- 500 a year, for the side of a robot base in a dry workshop.
- It closes the base's side opening, carries a circuit board behind it, and gives access to two battery cells from outside.
- Datum: the centre of the base's four M4 threads, which are 82 mm apart across and 118 mm up.
- The opening is 72 × 98 mm, its centre 5 mm above the datum. All that follows counts from that centre.
- The board is 66 × 88 mm with holes on 56 × 78 mm. It hangs on four bought M3 standoffs, 4.2 mm across.
- The cells stand upright side by side on the board, 31.3 mm wide and 50.3 mm high together. Fingers must be able to grip them.
- A 70 × 90 mm battery cover has M3 screws on the same 56 × 78 mm. A 2.8 mm post inside it stands 36 mm below centre and reaches 2.5 mm past its rim, and the cover must fit one way up only.

One plate can carry both the board and the battery cover, because they share a hole pattern. Four reamed holes take the standoffs as a press fit. They are 4.17 mm wide, for 0.03 mm of press, and are reamed after coating, so that no powder is left in them. At 4.2 mm they would be as wide as the standoffs, so nothing would grip, and a standoff could turn with its screw or slip out. The board is screwed to their inner ends and the cover to their outer ends, so everything comes out with the plate.

The window is two rectangles in one. The wide one, 62 × 54 mm, leaves (62 − 31.3) / 2 = 15 mm for a fingertip on each side of the cells. The tall one, 44 × 75 mm, sits 4.5 mm low and ends 42 mm below centre but only 33 mm above it. The cover's post enters at the bottom. With the cover upside down it strikes the plate.

The plate is 94 × 130 × 4 mm, laser-cut from 5052 sheet, which makes such a window without a tool. Its four fixing holes are countersunk, so the outside stays flat. It is tumbled and powder-coated.

The model, in CadQuery:

```python
"""Side plate."""

import cadquery as cq

TIGHT = 0.03                            # press of the standoffs; their holes are reamed after coating
CLEAR = {3: 3.4, 4: 4.5, 5: 5.5, 6: 6.6, 8: 9, 10: 11}
SINK = {3: 6.9, 4: 9.1}                         # for ISO 10642
PLATE = 4                               # thickness
SIDE_PLATE, SIDE_SCREWS, PLATE_Z = (94, 130), (82, 118), 81
FINGER_ROOM = (62, 54)
SIDE_WINDOW = (44, 75)
WINDOW_DROP = 4.5
HATCH_Z = 86
HATCH_SCREWS = (56, 78)

opening = (
    cq.Workplane("XY")
    .rect(*FINGER_ROOM)
    .extrude(PLATE)
    .union(cq.Workplane("XY").center(0, -WINDOW_DROP).rect(*SIDE_WINDOW).extrude(PLATE))
    .edges("|Z")
    .fillet(2.5)
)
outline = cq.Workplane("XY").rect(*SIDE_PLATE).extrude(PLATE).edges("|Z").fillet(3)

result = (
    outline.cut(opening.translate((0, HATCH_Z - PLATE_Z, 0)))
    # countersunk holes, for ISO 10642 M4
    .faces(">Z")
    .workplane(origin=(0, 0, PLATE))
    .rarray(*SIDE_SCREWS, 2, 2)
    .cskHole(CLEAR[4], SINK[4], 90)
    # standoffs
    .faces(">Z")
    .workplane(origin=(0, HATCH_Z - PLATE_Z, PLATE))
    .rarray(*HATCH_SCREWS, 2, 2)
    .hole(4.2 - TIGHT)
)
```
